Two motor brackets hang under the 3 mm floor of a robot cart, and their wheels, 140 mm each side of the middle, each push up with 10 N. The floor there needs stiffening from above so that the wheels stay upright. From the middle of the axle line, the brackets' M3 bolts come up 19 mm in front of and behind it, at ±84.5 and ±102.5 mm across; the brackets' outer edge bears on the floor at about ±112 mm. Motor plugs of 13.9 x 3.9 mm pass at ±57 mm. Hexagonal posts, 5.5 mm over the flats, stand 30 mm in front and behind, ±45 mm across, and the side walls are 249 mm apart. Production is five a year.

Each wheel levers its bracket about the outer edge with 10 N x 28 mm = 280 N mm. The two moments are equal and opposite, so one board across both sides lets them balance each other.

I choose 6 mm plywood, laser-cut and glued to the floor. Together they are 9 mm thick, at equal modulus 27 times as stiff as the floor alone. The weakest section is at a plug slot, where 32 mm of width is left: 280 / (32 x 6² / 6) = 1.5 MPa.

The board is 50 mm wide, which fits between the posts, and 224 mm long, 9.5 mm past the outer bolts. Its corners have a 4 mm radius. The slots are 18 x 8 mm.

The bolt holes are 4.5 mm for M3. That leaves room for the board to shift a little while it is glued; washers cover the holes.

The model, in CadQuery:

```python
"""Axle board."""

import cadquery as cq

M4_CLEAR = 4.5
FLOOR_R = 4
PLY_T = 6  # plywood thickness
AXLE_BOARD_W, AXLE_BOARD_L = 50, 224
LEAD_SLOT_Y, LEAD_SLOT_L, LEAD_SLOT_W = 57, 18, 8  # passes a motor's plug
AXLE_X = 82
TRACK = 280
WHEEL_T = 5
HUB_T = 12
HUB_BORE_L = 10
SHAFT_END = 21
HUB_GAP = SHAFT_END - HUB_BORE_L  # from the motor's face
MOTOR_Y = (TRACK - WHEEL_T) / 2 - HUB_T - HUB_GAP
BRACKET_BOLT_PITCH, BRACKET_BOLT_ROWS = 38, (12, 30)  # rows: behind the motor's face
SIDES = (-1, 1)  # left, right
BRACKET_BOLTS = [(AXLE_X + i * BRACKET_BOLT_PITCH / 2, s * (MOTOR_Y - row)) for s in SIDES for row in BRACKET_BOLT_ROWS for i in SIDES]

board = (
    cq.Workplane("XY")
    .rect(AXLE_BOARD_W, AXLE_BOARD_L)
    .extrude(PLY_T)
    .edges("|Z")
    .fillet(FLOOR_R)
)
lead_slots = (
    cq.Workplane("XY")
    .rarray(1, 2 * LEAD_SLOT_Y, 1, 2)
    .slot2D(LEAD_SLOT_L, LEAD_SLOT_W)
    .extrude(PLY_T)
)
bolt_holes = (
    cq.Workplane("XY")
    .pushPoints([(x - AXLE_X, y) for x, y in BRACKET_BOLTS])
    .circle(M4_CLEAR / 2)
    .extrude(PLY_T)
)

result = board.cut(lead_slots).cut(bolt_holes)
```
